A shelf in the dry bow of an underwater vehicle carries the reserve battery and the safety electronics, one shelf to each of six vehicles a year. It rests on two 20 mm square rails, 190 mm long between end discs, with centres 128 mm to each side of the middle and M5 threads 35 mm from each end. Counted from the aft end, the 0.6 kg battery is centred at 110, 62 to port, on M4 at 112 × 58 mm; the circuit board is centred at 110, 25 to starboard, on M3 spacers at 101 × 61 mm. The rails' tops lie 22 mm above the axis of a 300 mm bore.

The load is small, so the threads set the thickness and not the bending. In 4.76 mm of 6061 plate an M4 has more than its own diameter of thread, so battery and board screw straight into the shelf without nuts underneath. The same thickness holds the countersinks of the four M5 that fix it to the rails.

The shelf is 186 mm long, which leaves 2 mm to the disc at each end. It is 276 mm wide, flush with the outer faces of the rails. At that height the bore is about 295 mm wide, so the edges stay clear.

It is laser-cut with 4 mm corners; countersinks and threads follow in a jig. Battery and board stand side by side with 17 mm between them.

CAD program (build123d, mm):

```python
"""Safety deck. x counts from the rails' aft end, 2 behind the shelf's edge, and y to port; z = 0 is the shelf's top, 26.76 above the bore's axis."""

from collections import namedtuple
from math import radians, tan
from build123d import *

TAIL_X, BOW_X = 880, 3670  # the two joints with radial screws
BAND_X = (1300, 1720, 2970, 3340)
RING_FLANGE = 6
RING_SPIGOT = 36
RING_HALF = RING_FLANGE / 2 + RING_SPIGOT
END_SPIGOT = 55
FRAME_X = TAIL_X + END_SPIGOT
FRAME_T = 9.53
PLATE_T = 4.76  # brackets, trays and the lifting saddle
DISC_T = 6.35
RAIL, SHORT_RAIL, CONTROL_RAIL, RAIL_END = 20, 190, 300, 35
LOW_RAIL, HIGH_RAIL = (88, -100), (128, 12)  # y and z
CONTROL_RAIL_X = FRAME_X + FRAME_T  # the control rack stands on the tail frame, so that no lead of the tail crosses a joint
CONTROL_RACK_X = CONTROL_RAIL_X + CONTROL_RAIL - SHORT_RAIL
BATTERY_RACK_X, BATTERY_RACK_L = BAND_X[1] + RING_HALF + DISC_T, 1150
BOW_RACK_X = BOW_X - END_SPIGOT - DISC_T - SHORT_RAIL
POWER_DECK_L = 340
TROUGH_W = 206
TROUGH_T = 3.04
CLEAT_Y = TROUGH_W / 2 + TROUGH_T + RAIL / 2
HEAT_SCREWS = (60, 212)
UNIT_EAR = 12
Unit = namedtuple("Unit", "length width height sockets")  # sockets: (end, across, height)
COMPUTER = Unit(96, 90, 68, ((1, -22, 30), (1, 0, 30), (1, -22, 52), (1, 0, 52), (1, 22, 30), (-1, -22, 30), (-1, 0, 30), (-1, 22, 52), (-1, 22, 30)))
GRAPHICS = Unit(87, 56, 48, ((1, 0, 30), (-1, 0, 30)))
DRIVE = Unit(100, 72, 42, ((1, 0, 28), (-1, -19, 28), (-1, 0, 30), (-1, 0, 13), (-1, 19, 28)))  # supply, phases, Hall sensors, water probe, CAN
CONVERTERS = {volts: Unit(62, 58, 30, ((-1, 0, 18), *[(1, y, z) for y, z in outputs])) for volts, outputs in ((24, ((9, 11), (0, 23), (-9, 11))), (12, ((0, 18),)), (5, ((0, 18),)))}
FUSE = Unit(62, 40, 38, ((-1, 0, 29), (1, 0, 24), (-1, 0, 12)))  # to the cells, from the socket, the cell monitors' bus
RECEIVER = Unit(72, 50, 26, ((1, 0, 16), (-1, -8, 16), (-1, 8, 16)))
SONAR = Unit(106, 130, 90, ((-1, -40, 70), (-1, 40, 70), (-1, -40, 30), (-1, 40, 30), (1, -30, 30), (1, 0, 30)))
RESERVE = Unit(100, 70, 45, ((-1, 0, 30), (-1, 16, 30)))
COMPUTER_AT, GRAPHICS_AT, DRIVE_AT, RECEIVER_AT = (95, -40, 0), (95, 52, 0), (95, -38, 0), (285, 20, 0)  # on their trays: x, y, turn
SONAR_AT, RESERVE_AT = (85, 0, 0), (110, 62, 0)
CONVERTERS_AT = {24: (965, -10, 90), 12: (1030, -10, 90), 5: (95, -18, 180)}  # the last hangs under the computer that it feeds
CHARGE_FUSE_AT = (285, -55, 0)
BOARD_SCREWS = (101, 61)
FIN_BOARD_AT, POWER_BOARD_AT, SAFETY_BOARD_AT = (95, 41, 0), (150, 40, 0), (110, -25, 0)
DECK_WAY = (24, 150)  # slot that takes cables through a deck
COARSE = {3: 0.5, 4: 0.7, 5: 0.8, 6: 1.0, 8: 1.25}
CLEARANCE = {3: 3.4, 4: 4.5, 5: 5.5, 6: 6.6, 8: 9}
FLIP = Rot(180, 0, 0)
Drilling = namedtuple("Drilling", "places d depth thread pitch length sink reamed flat", defaults=(0, 0, 0, 0, False, False))


def corners(dx, dy, z=0):
    return [Pos(i * dx / 2, j * dy / 2, z) for i in (-1, 1) for j in (-1, 1)]


def within(frames, places):
    return [frame * place for frame in frames for place in places]


def cleared(places, m, thickness, sunk=False):
    return Drilling(places, CLEARANCE[m], thickness + 1, sink=round(2.24 * m, 2) * sunk)


def tapped(places, m, length, through=False, pitch=None, flat=False):
    pitch = pitch or COARSE[m]
    length += through * (2 * pitch + 0.5)
    return Drilling(places, round(m - pitch, 1), round(length + 1.5 * pitch + 0.1, 1), m, pitch, round(length, 1), flat=flat)


def drill(*drillings):
    """Cuts holes into the part that is being built: to their depth, with the drill's point, thread and countersink."""
    for hole in drillings:
        r, mouth = hole.d / 2, max(hole.thread, hole.d, hole.sink) / 2
        steps = [(mouth, -hole.length), (r, -hole.length)] if hole.thread else [(r, r - mouth)] * bool(hole.sink)
        side = [(0, 0.5), (mouth, 0.5), (mouth, 0), *steps, (r, -hole.depth), (0, -hole.depth - (0 if hole.flat else r / tan(radians(59))))]
        cutter = Solid.revolve(Face(Wire.make_polygon([(x, 0, z) for x, z in side])), 360, Axis.Z)
        with Locations(*hole.places):
            add(cutter, mode=Mode.SUBTRACT)


def ears(unit, at=(0, 0, 0), z=0):
    return within([Pos(at[0], at[1], z) * Rot(0, 0, at[2])], corners(unit.length + UNIT_EAR, unit.width - UNIT_EAR))


def board_corners(at, z=0):
    return within([Pos(at[0], at[1], z) * Rot(0, 0, at[2])], corners(*BOARD_SCREWS))


Tray = namedtuple("Tray", "x length rail units boards way", defaults=((), None))
TRAYS = {
    "drive shelf": Tray(CONTROL_RACK_X, SHORT_RAIL, LOW_RAIL, [(DRIVE, DRIVE_AT)], [FIN_BOARD_AT]),
    "computer deck": Tray(CONTROL_RACK_X, SHORT_RAIL, HIGH_RAIL, [(COMPUTER, COMPUTER_AT), (GRAPHICS, GRAPHICS_AT), (CONVERTERS[5], CONVERTERS_AT[5])], (), 20),
    "power deck": Tray(BATTERY_RACK_X + BATTERY_RACK_L - POWER_DECK_L, POWER_DECK_L, (CLEAT_Y, HIGH_RAIL[1]), [(RECEIVER, RECEIVER_AT), (FUSE, CHARGE_FUSE_AT)], [POWER_BOARD_AT], 55),
    "reserve shelf": Tray(BOW_RACK_X, SHORT_RAIL, LOW_RAIL, [(SONAR, SONAR_AT)], (), 168),
    "safety deck": Tray(BOW_RACK_X, SHORT_RAIL, HIGH_RAIL, [(RESERVE, RESERVE_AT)], [SAFETY_BOARD_AT]),
}
HEAT_SCREW_PLACES = within([Pos(SHORT_RAIL / 2, 0, -PLATE_T)], [place * FLIP for place in corners(*HEAT_SCREWS)])


def tray_screws(tray):
    return within([Pos(tray.length / 2, 0, 0)], corners(tray.length - 2 * RAIL_END, 2 * tray.rail[0]))


def tray_holes(name):
    tray = TRAYS[name]
    holes = [cleared(tray_screws(tray), 5, PLATE_T, sunk=True),
             tapped([place for unit, at in tray.units for place in ears(unit, at)], 4, PLATE_T, through=True),
             tapped([place for at in tray.boards for place in board_corners(at)], 3, PLATE_T, through=True),
             cleared(HEAT_SCREW_PLACES * (name == "computer deck"), 5, PLATE_T)]
    return [hole for hole in holes if hole.places]


name = "safety deck"

tray = TRAYS[name]
with BuildPart() as part:
    with BuildSketch():
        with Locations((tray.length / 2, 0)):
            RectangleRounded(tray.length - 4, 2 * tray.rail[0] + RAIL, 4)
        if tray.way:
            with Locations((tray.way, 0)):
                SlotOverall(DECK_WAY[1], DECK_WAY[0], rotation=90, mode=Mode.SUBTRACT)
    extrude(amount=-PLATE_T)
    drill(*tray_holes(name))

result = part.part
```
